Datum: the front screw hole, on the face of an upright pad on a grinder's base. x points out of the pad, y to the rear, z up.

- Job: close the corner between the base and a cable entry, so that grit and dropped tools don't gather there.
- Pad: y -18 to 188, z -9 to 9, with M5 threads at y 0 and 170.
- Cabinet top: level, at z -131.
- Cable gland on it: axis at x 116, y 85; 21 mm across, 25 high. Its cable rises outward and must stay free.
- The saddle passes overhead at z 25.
- No load but its own weight and knocks; abrasive dust and oil drips.
- 60 a year; no dies.

This is a shell with a slanted face and an upright foot, which would take several bends and welds in sheet. Sand casting gives it in one piece at 60 a year, and A356 keeps it light on two screws.

The panel falls at 41 degrees, so that grit slides down it. It reaches about 130 mm out at the front, and its outline draws back toward the rear to leave the gland's cable free.

The panel is 6 mm thick in a rim 14 mm deep, or 10 along the lower edge, which stiffens the free edge against knocks. Two low ribs, 10 wide and 3.5 high, run down the face, and one ends in a small boss. The rim's outside has 3 degrees of draft, and the ribs 30.

Grit and oil must be able to leave the panel. A rim 4 mm proud along the lower edge would hold them back, and so would 3.5 mm ribs across the slope. So the rim is level with the panel along that edge, which leaves it 10 mm deep there, and both ribs run down the slope. The rim of the slanting rear side falls at 36 degrees, and leads grit to the open edge.

Only the foot is machined: milled flat for the pad, and spot-faced 12 mm wide through the cast skin, which leaves 4 mm under each screw head.

The part in CadQuery (millimetres):

```python
"""Hose cover. Leans from the base toward a cable's gland on the cabinet: a ribbed panel in a deep rim, which is level with it along the lower edge.

Drawn with the panel level: x down its slope, z out of its face. The brief's datum lies at (-5.9, 310, 6.8), and its axes are turned by 41 degrees about y.
Heights beside the pad, such as BASE_HIGH, count from the cabinet's top.
"""

import math
import cadquery as cq

CLEARANCE = {3: 3.4, 4: 4.5, 5: 5.5, 6: 6.6, 8: 9, 10: 11, 12: 13.5}
CAST_FILLET = 3
SPOT_FACE, SPOT_DEEP = 12, 2  # through the skin of a light casting, under a screw's head

BASE_HIGH = 140
HOSE_COVER_Y = (262, 528)
HOSE_COVER_ROOT, HOSE_COVER_SLANT = BASE_HIGH - 18, 41  # x down its slope, z out of its face
HOSE_COVER_EDGE = (
    cq.Sketch()
    .polygon([(-24, HOSE_COVER_Y[0]), (175, 272), (119, 465), (-24, HOSE_COVER_Y[1] + 12), (-24, HOSE_COVER_Y[0])])
    .vertices(">X").fillet(13).reset()
    .vertices(">(1,1,0)").fillet(18).reset()
    .wires().val()
)
HOSE_COVER_OPEN = (  # its sides at twice their length, past the lower edge: no rim stands there to hold grit
    cq.Sketch()
    .polygon([(-24, HOSE_COVER_Y[0]), (374, 282), (262, 390), (-24, HOSE_COVER_Y[1] + 12), (-24, HOSE_COVER_Y[0])])
    .wires().val()
)
HOSE_COVER_WALL, HOSE_COVER_RIM, HOSE_COVER_RIM_Z = 6, 6.5, (-10, 4)
HOSE_COVER_RIBS = [((50, 350), (134, 338)), ((20, 418), (106, 428))]  # down the slope, so that grit passes; the last ends in a boss
HOSE_COVER_RIB, HOSE_COVER_BOSS = (10, 3.5), (18, 4.5)  # across, high
HOSE_COVER_FOOT = 4  # under its screws' spot faces


def hose_cover_layer(inset, zs, draft, outline=HOSE_COVER_EDGE):
    """The cover's outline, drawn in by inset, from one height to another."""
    edge = cq.Workplane("XY").add(outline).toPending()
    if inset:
        edge = edge.offset2D(-inset)
    return edge.extrude(zs[1] - zs[0], taper=draft).translate((0, 0, zs[0]))


def on_hose_cover(x, z):
    """A point beside the base's pad, in the cover's section."""
    slant, rise = math.radians(HOSE_COVER_SLANT), z - HOSE_COVER_ROOT
    return (
        x * math.cos(slant) - rise * math.sin(slant),
        x * math.sin(slant) + rise * math.cos(slant),
    )


def hose_cover_prism(corners):
    """A section beside the base's pad, drawn out past both ends of the cover."""
    start, end = HOSE_COVER_Y[0] - 20, HOSE_COVER_Y[1] + 20
    return (
        cq.Workplane("XZ", origin=(0, start, 0))
        .polyline([on_hose_cover(x, z) for x, z in corners])
        .close()
        .extrude(start - end)
    )


def hose_cover_hollow():
    hollow = hose_cover_layer(HOSE_COVER_WALL, (HOSE_COVER_RIM_Z[0], -HOSE_COVER_WALL), 5)
    return hollow.faces(">Z").edges().fillet(CAST_FILLET)


def hose_cover_casting():
    low, high = HOSE_COVER_RIM_Z
    foot, root = HOSE_COVER_FOOT + SPOT_DEEP, HOSE_COVER_ROOT - 10
    pad = hose_cover_prism([(0, BASE_HIGH), (foot, BASE_HIGH), (foot, root), (0, root)])
    pad = pad.edges("|Y and >Z").fillet(2)
    behind = hose_cover_prism([
        (-40, HOSE_COVER_ROOT - 40),
        (0, HOSE_COVER_ROOT - 40),
        (0, HOSE_COVER_ROOT + 40),
        (-40, HOSE_COVER_ROOT + 40),
    ])
    cover = (
        hose_cover_layer(0, (low, high), 3)
        .cut(hose_cover_layer(HOSE_COVER_RIM, (high, 0), 25, HOSE_COVER_OPEN))
        .union(pad)
        .intersect(hose_cover_layer(0, (low, 25), 3))
        .cut(hose_cover_hollow())
        .cut(behind)
    )
    for (x0, y0), (x1, y1) in HOSE_COVER_RIBS:
        rib = (
            cq.Workplane("XY", origin=((x0 + x1) / 2, (y0 + y1) / 2, 0))
            .slot2D(
                math.hypot(x1 - x0, y1 - y0) + HOSE_COVER_RIB[0],
                HOSE_COVER_RIB[0],
                math.degrees(math.atan2(y1 - y0, x1 - x0)),
            )
            .extrude(HOSE_COVER_RIB[1], taper=30)
        )
        cover = cover.union(rib)
    boss = cq.Solid.makeCone(
        HOSE_COVER_BOSS[0] / 2,
        HOSE_COVER_BOSS[0] / 2 - 3,
        HOSE_COVER_BOSS[1],
        cq.Vector(*HOSE_COVER_RIBS[-1][-1], 0),
        cq.Vector(0, 0, 1),
    )
    cover = cover.union(cq.Workplane(obj=boss))
    return (
        cover.faces("|Z")
        .filter(lambda face: abs(face.Center().z) < 0.01)
        .edges()
        .filter(lambda edge: edge.Center().x < 140)  # all but the open lower edge
        .fillet(CAST_FILLET)
    )


slant = math.radians(HOSE_COVER_SLANT)
screw_x, screw_z = on_hose_cover(HOSE_COVER_FOOT + SPOT_DEEP, 131)
screws = cq.Workplane(
    cq.Plane(
        origin=(screw_x, 0, screw_z),
        xDir=(0, 1, 0),
        normal=(math.cos(slant), 0, math.sin(slant)),
    )
)

result = (
    hose_cover_casting()
    .copyWorkplane(screws)
    .pushPoints([(310, 0), (480, 0)])
    .cboreHole(CLEARANCE[5], SPOT_FACE, SPOT_DEEP)
)
```
